A gear case in a vacuum robot's brush head needs its open side shut against hair and dust, and the free end of one gear pin needs support. Depths count from the case's back, positions (y, z) from its output axis: the case's rim lies at 10.6 mm, with a 1.8 mm wall and outer radii of 11.8, 21.3 and 13 mm round axes at 0, 0; 4.5, 12.5; and 12.9, 35.4; lugs for 2.2 mm screws stand at -17.9, 18.1; 24, 0.5; and -14, -1.5. The 3 mm pin at the middle axis ends at 12 mm and presses sideways with about 6 N, its gear ends at 10.4 mm and may carry a gate stub 0.5 mm high at 16.6 mm radius, a fixed wall stands at 14.7 mm, and 60,000 covers are needed yearly.

Only 4.1 mm lie between rim and wall, so the cover is a flat plate, 1.8 mm thick, moulded in ABS and parted in the middle of its thickness. It repeats the case's outline and adds three ears for the screws.

The hole for the pin's end would leave only 0.25 mm of the plate. A 5.6 mm boss rises to 13.2 mm, still 1.5 mm short of the wall, and holds a blind 3.06 mm hole. The pin enters it by 1.4 mm, of which the hole's lead-in and the chamfer on the pin's end take 0.3 mm each, so 6 N over 3 × 0.8 mm is about 2.5 MPa, which is little for ABS. Being blind, the hole also keeps the pin from wandering out.

A lip 1 mm deep laps inside the case's wall at both ends, which makes the way in longer for hair. Round the middle gear there is no room for it, so it stops there. A ring-shaped recess, 0.5 mm deep between radii of 14.5 and 18.1 mm, clears the gate stub.

The part in build123d (millimetres):

```python
"""Roller gear cover."""

import math
from build123d import *

DRAFT = 0.6
SMALL_BOSS = 4.8
SMALL_CLEAR = 2.5
CASE_WALL = 1.8
CASE_DEEP = 10.6
CASE_LEAN = 70
FIRST, SECOND = (0.8, 15, 46), (0.7, 12, 26)  # module and teeth of the two stages
CASE_SCREWS = [(-17.9, 18.1), (24, 0.5), (-14, -1.5)]


def polar(r, angle, centre=(0, 0)):
    return centre[0] + r * math.cos(math.radians(angle)), centre[1] + r * math.sin(math.radians(angle))


def chain(steps):
    """Gear centres, from the output's at the origin, by (distance, direction)."""
    centres = [(0, 0)]
    for distance, direction in steps:
        centres.append(polar(distance, direction, centres[-1]))
    return centres


CASE_GEARS = chain((m * (a + b) / 2, CASE_LEAN) for m, a, b in (SECOND, FIRST))


def outline(points, r=0):
    face = Face(Wire.make_polygon(points))
    return face.fillet_2d(r, face.vertices()) if r else face


def circle(x, y, d):
    return Face(Wire.make_circle(d / 2, Plane((x, y, 0))))


def hull(*circles):
    """The outline that a string takes round circles (x, y, r), given anticlockwise."""
    pairs = list(zip(circles, circles[1:] + circles[:1]))
    ways = [math.degrees(math.atan2(b[1] - a[1], b[0] - a[0]) - math.acos((a[2] - b[2]) / math.dist(a[:2], b[:2]))) for a, b in pairs]
    edges = []
    for (a, b), before, way in zip(pairs, ways[-1:] + ways, ways):
        edges.append(Edge.make_three_point_arc(*(polar(a[2], before + (way - before) % 360 * k / 2, a) for k in range(3))))
        edges.append(Edge.make_line(polar(a[2], way, a), polar(b[2], way, b)))
    return Face(Wire(edges))


def prism(face, z0, z1, draft=DRAFT):
    """The outline at z0, drawn to z1 and narrowing by the draft on its way."""
    solid = Solid.extrude(Pos(0, 0, z0) * face.face(), (0, 0, z1 - z0))
    sides = [f for f in solid.faces() if abs(f.normal_at().Z) < 0.01]
    return solid.draft(sides, Plane((0, 0, z0), z_dir=(0, 0, z1 - z0)), draft) if draft else solid


def post(x, y, d, z0, z1, draft=DRAFT):
    return prism(circle(x, y, d), z0, z1, draft)


def pin(x, y, d, z0, z1):
    return post(x, y, d, z0, z1, 0)


def turned(points, x=0, y=0):
    """A profile of (r, z) points, revolved about the upright through x, y."""
    return Pos(x, y) * Solid.revolve(Plane.XZ * outline(points), 360, Axis.Z).rotate(Axis.Z, -90)


def led_in(x, y, z0, z1, wall):
    """A hole from z0 to z1 with a lead-in; wall: its radii, by their depth."""
    way, mouth = math.copysign(1, z1 - z0), wall[0][0] + 0.3
    return turned([(0, z0 - way), (mouth, z0 - way), (mouth, z0), *((r, z0 + deep * way) for r, deep in wall), (0, z1)], x, y)


def bore(x, y, z0, z1, d):
    return led_in(x, y, z0, z1, [(d / 2, 0.3), (d / 2, abs(z1 - z0))])


def web_recess(hub, rim, z0, z1):
    return turned([(hub, z0), (rim, z0), (rim, z1), (hub, z1)])


def case_outline(inset=0):
    output, middle, motor = ((*at, r - inset) for at, r in zip(CASE_GEARS, (11.8, 21.3, 13)))
    return hull(output, middle, motor, middle)


top = CASE_DEEP + CASE_WALL
with BuildPart() as cover:
    add([prism(face, CASE_DEEP, top, 0) for face in (case_outline(), *(circle(*at, SMALL_BOSS) for at in CASE_SCREWS))])
    add(prism(case_outline(CASE_WALL + 0.05), CASE_DEEP - 1, CASE_DEEP, 0) - [prism(case_outline(CASE_WALL + 1.2), 0, top, 0), pin(*CASE_GEARS[1], 43, 0, top)])
    add(pin(*CASE_GEARS[1], 5.6, CASE_DEEP, top + 0.8))  # it shuts the cluster's pin in
    add(Pos(*CASE_GEARS[1]) * web_recess(14.5, 18.1, CASE_DEEP - 1, CASE_DEEP + 0.5), mode=Mode.SUBTRACT)  # room for the gate's vestige on the cluster's rim
    add([bore(*CASE_GEARS[1], CASE_DEEP, top - 0.25, 3.06), *(pin(*at, SMALL_CLEAR, 0, 20) for at in CASE_SCREWS)], mode=Mode.SUBTRACT)

result = cover.part
```
